This is the pitching link of a robot wrist. It swings ±135° in a fork 76 wide, whose back wall is 90 behind the pitch axis. Datum: the pitch axis is y, the roll axis is x, and they cross at the origin.

At y = +34 it bolts to a reducer output with a 50 pilot, by six M4 on a 27 circle. The screws can only come from inside. At y = −36 a flanged trunnion with a 36 spigot, 10 long, is held by four M3 on a 45 circle. At x = 55 sits the roll reducer: body 56 across and 12 deep, eight M3 on a 64 circle, flange 71. Two mitre gears about 27 across mesh at the origin, their backs 25 from it. One goes in with the trunnion, the other with the roll reducer. Pitch torque is 22 N·m, 43 peak. Twelve a year.

Three bearing faces have to be true to two crossing axes, and the piece is only 91 x 72 x 72. At twelve a year I mill it from a block of 6061-T6 in three set-ups, with no pattern to pay for.

Outside, it's a 36 mm radius about the pitch axis, running forward to a round 71 mm nose. The farthest corner swings on about 65 mm, so it clears the fork's back wall at 90. At 72 wide it has 2 mm a side in the fork.

A 36 mm bore runs 62 deep from the trunnion side. It locates the spigot, lets the first gear in and leaves an 8 mm floor. The six M4 screws go through that floor from inside, with their heads in the bore. A 2 mm recess outside centres the reducer's output. From the front, a 56 mm seat 13 deep takes the roll reducer, and a 30 mm bore behind it passes the second gear.

The model, in build123d:

```python
"""Wrist body."""

from collections import namedtuple
from math import cos, radians, sin
from build123d import *

DOWN = (Align.CENTER, Align.CENTER, Align.MAX)
X, Y, Z = Vector(1, 0, 0), Vector(0, 1, 0), Vector(0, 0, 1)


def facing(normal, x=0, y=0, z=0):
    """The plane of a face that looks along the normal."""
    return Plane((x, y, z), x_dir=-Z if normal.X else X, z_dir=normal)


def ring(circle, count, start=0):
    """Points on a bolt circle."""
    turns = [radians(start + k * 360 / count) for k in range(count)]
    return [(circle / 2 * cos(a), circle / 2 * sin(a)) for a in turns]


CLEAR = {3: 3.4, 4: 4.5, 5: 5.5, 6: 6.6, 8: 9, 10: 11, 12: 13.5, 16: 17.5, 20: 24}
LEAD_IN = 0.5
Reducer = namedtuple("Reducer", "flange_d flange_t holes screw body depth height output_d output_holes output_screw shaft bore reach")
J5_GEAR = Reducer(80, 6, ring(71, 8, 22.5), 3, 62, 10, 18, 50, ring(27, 6), 4, 8, 0, 28)
J6_GEAR = Reducer(71, 6, ring(64, 8, 22.5), 3, 56, 12, 16, 40, ring(23, 6), 4, 11, 0, 44)
MITRE_ROOM = 30
FOREARM_HALF = 52
WRIST_HALF, WRIST_BORE, WRIST_FLOOR, WRIST_NECK = 36, 36, 8, 40
WRIST_SEAT = FOREARM_HALF - J5_GEAR.height
J6_SEAT = facing(X, 55)
TRUNNION_SEAT, TRUNNION_SCREWS = facing(-Y, y=-WRIST_HALF), ring(45, 4, 45)


def outline(points):
    """A polygon; a third number rounds that corner."""
    with BuildSketch() as shape:
        Polygon(*[p[:2] for p in points], align=None)
        for x, y, radius in (p for p in points if len(p) == 3):
            fillet(shape.vertices().sort_by_distance((x, y, 0))[0], radius)
    return shape.sketch


def turned(points, plane=Plane.XY, mode=Mode.ADD):
    """Revolves (radius, height) points about the plane's normal."""
    half = Plane(plane.origin, x_dir=plane.x_dir, z_dir=-plane.y_dir) * outline(points)
    revolve(half, Axis(plane.origin, plane.z_dir), mode=mode)


def disc(d, low, high, bore=0, plane=Plane.XY, mode=Mode.ADD):
    turned([(bore / 2, low), (d / 2, low), (d / 2, high), (bore / 2, high)], plane, mode)


def holes(plane, points, d, depth):
    with Locations(plane), Locations(*points):
        Cylinder(d / 2, depth, align=DOWN, mode=Mode.SUBTRACT)


def seat(plane, d, depth):
    """A bore with a lead-in at its mouth."""
    turned([(0, 0), (d / 2 + LEAD_IN, 0), (d / 2, -LEAD_IN), (d / 2, -depth), (0, -depth)], plane, Mode.SUBTRACT)


CENTRE = [(0, 0)]


def reducer_seat(plane, gear):
    seat(plane, gear.body, gear.depth + 1)
    holes(plane, gear.holes, gear.screw, 2.5 * gear.screw + 3)


front = J6_SEAT.origin.X
with BuildPart() as part:
    with BuildSketch(Plane.XZ):
        Circle(WRIST_HALF)
        Rectangle(WRIST_NECK, 2 * WRIST_HALF, align=(Align.MIN, Align.CENTER))
    extrude(amount=WRIST_HALF, both=True)
    disc(J6_GEAR.flange_d, WRIST_NECK, front, plane=facing(X))
    reducer_seat(J6_SEAT, J6_GEAR)
    holes(J6_SEAT, CENTRE, MITRE_ROOM, front)
    seat(TRUNNION_SEAT, WRIST_BORE, WRIST_HALF + WRIST_SEAT - WRIST_FLOOR)
    holes(TRUNNION_SEAT, TRUNNION_SCREWS, 3, 11)
    seat(facing(Y, y=WRIST_HALF), J5_GEAR.output_d, WRIST_HALF - WRIST_SEAT)
    holes(facing(Y, y=WRIST_SEAT), J5_GEAR.output_holes, CLEAR[4], WRIST_FLOOR)

result = part.part
```
